In a lifting robot, a crank pushes a rod that swings a cross shaft. We need the piece that carries the outer ends of crank and shaft and takes their thrust. Datum is the shaft's axis.

- Shaft: runs in a double-row bearing 20 x 47 x 18, loaded with up to 9.5 kN. Its outer ring floats 0.2 mm endwise.
- Crank: its axis is parallel, 165 mm forward and 10 mm up. Its 20 mm journal runs in a flanged bush, 23 mm outside and 15 long, and brings up to 7.5 kN.
- Base: a milled aluminium face 45 mm below the shaft, 28 mm wide, from 48 mm behind it to 156 ahead.
- Further forward a caster swings: keep within 188 mm ahead of the shaft and 30 below it, or 15 below it beyond 170 ahead.
- Across: bearing and bush start in one plane. Moving pins end 3 mm short of it; the next block stands 28 beyond.

Indoor use; 1,000 a year.

The rod forces crank and shaft apart, so I put both bores in one steel plate. Most of the plate's thrust then closes inside it and doesn't work on screws in aluminium.

The plate is S355, laser cut and faced to 20 mm. Both seats are bored in one set-up, which keeps them parallel. The bearing's seat is 18.2 mm deep for its float, and leaves a 1.8 mm lip as its stop. The bush sits in a 23 mm bore with 6.5 mm of steel around it.

A web 41 mm high joins the two. At a screw hole 11 mm of its thickness is left. If the base gave no help, 7.5 kN at 34.5 mm above the web's middle would bend it to 84 MPa, plus 17 of pull: about 100 MPa.

The foot ends at 154 mm, and the crank's eye overhangs it on a rising edge, clear of the caster. Three M8 screws hold the cheek; two dowels 130 mm apart place it. Zinc plating keeps off rust.

The part in build123d (millimetres):

```python
"""Lift cheek. Carries the front cross shaft and the crank's outer journal, so that the drive rod's thrust closes in steel; x is toward the front."""

from build123d import *

CLEAR = {3: 3.4, 4: 4.5, 5: 5.5, 6: 6.6, 8: 9, 10: 11}
DOWEL_D = 6
DOWEL_L = 16
THICK_PLATE = 20
PAD_Z = 50
SHAFT_Y = (-104, 208)
SHAFT_Z = 95
EYE_R = 18
CRANK_AT = (-269, 105)
BUSH_D = 23
BEARING_D = 47
BEARING_LIP_D = 41
CHEEK_BEARING_W = 18  # 4204, 12.5 kN static: beside the drive rod it takes 9.5 kN at the lift's peak
SEAT_PLAY, BEARING_FLOAT = 0.02, 0.2
BEARING_SEAT_D = BEARING_D + SEAT_PLAY
BEARING_BLOCK = dict(height=SHAFT_Z - PAD_Z, half=30, corner=29, foot=16, screws=39, length=47, screw=8, dowels=20, thickness=THICK_PLATE)
CHEEK_L, CHEEK_WEB_H, CHEEK_SCREWS_AT, CHEEK_DOWEL_AT = 154, 41, (46, 128), 110  # forward from the front cross shaft


def outline(points, plane=Plane.XY):
    """A polygon; a third number rounds that corner."""
    with BuildSketch() as sketch:
        with BuildLine():
            Polyline([p[:2] for p in points], close=True)
        make_face()
        for p in points:
            if len(p) > 2:
                fillet(sketch.vertices().sort_by_distance((p[0], p[1], 0))[0], p[2])
    face = sketch.face()
    return plane * (face if face.normal_at().Z > 0 else -face)


def rounds(points, d, z0, z1, plane=Plane.XY, mode=Mode.ADD):
    with BuildSketch(plane.offset(z0)) as sketch:
        with Locations(*points):
            Circle(d / 2)
    extrude(sketch.sketch, z1 - z0, mode=mode)


def holes(points, d, z0, z1, plane=Plane.XY):
    rounds(points, d, z0, z1, plane, Mode.SUBTRACT)


def lead_ins(points, d, z, size=0.5, plane=Plane.XY):
    """Chamfers the mouths of holes in a face at z that looks along the plane's normal."""
    with Locations(*[plane * Pos(x, y, z - size / 2) for x, y in points]):
        Cone(d / 2, d / 2 + size, size, mode=Mode.SUBTRACT)


CENTRE = [(0, 0)]
EDGEWISE = Plane((0, 0, 0), x_dir=(1, 0, 0), z_dir=(0, 1, 0))  # for holes in a plate's edge; the plate lies at negative y here
CHEEK_DOWELS_AT = (-BEARING_BLOCK["dowels"], CHEEK_DOWEL_AT)


def bearing_seat(width):
    holes(CENTRE, BEARING_LIP_D, 0, THICK_PLATE)
    holes(CENTRE, BEARING_SEAT_D, THICK_PLATE - width - BEARING_FLOAT, THICK_PLATE)
    lead_ins(CENTRE, BEARING_SEAT_D, THICK_PLATE)


CHEEK_EYE = (SHAFT_Y[0] - CRANK_AT[0], CRANK_AT[1] - SHAFT_Z)

height, half, corner, foot, length = (BEARING_BLOCK[size] for size in ("height", "half", "corner", "foot", "length"))
(x, y), web, middle = CHEEK_EYE, CHEEK_WEB_H - height, -THICK_PLATE / 2
with BuildPart() as part:
    extrude(outline([(-length, -height), (CHEEK_L, -height), (CHEEK_L, foot - height, 10), (x + EYE_R, y - 10, 12), (x + EYE_R, y + EYE_R, EYE_R - 1),
                     (x - EYE_R, y + EYE_R, EYE_R - 1), (x - EYE_R, web, 8), (half, web, 5), (half, half, corner), (-half, half, corner),
                     (-half, foot - height, 2), (-length, foot - height, 1)]), THICK_PLATE)
    bearing_seat(CHEEK_BEARING_W)
    holes([CHEEK_EYE], BUSH_D, 0, THICK_PLATE)
    lead_ins([CHEEK_EYE], BUSH_D, THICK_PLATE)
    holes([(-BEARING_BLOCK["screws"], middle)], CLEAR[8], -height, foot - height, EDGEWISE)
    holes([(at, middle) for at in CHEEK_SCREWS_AT], CLEAR[8], -height, web, EDGEWISE)
    holes([(at, middle) for at in CHEEK_DOWELS_AT], DOWEL_D + 0.05, -height, DOWEL_L / 2 + 1 - height, EDGEWISE)

result = part.part
```
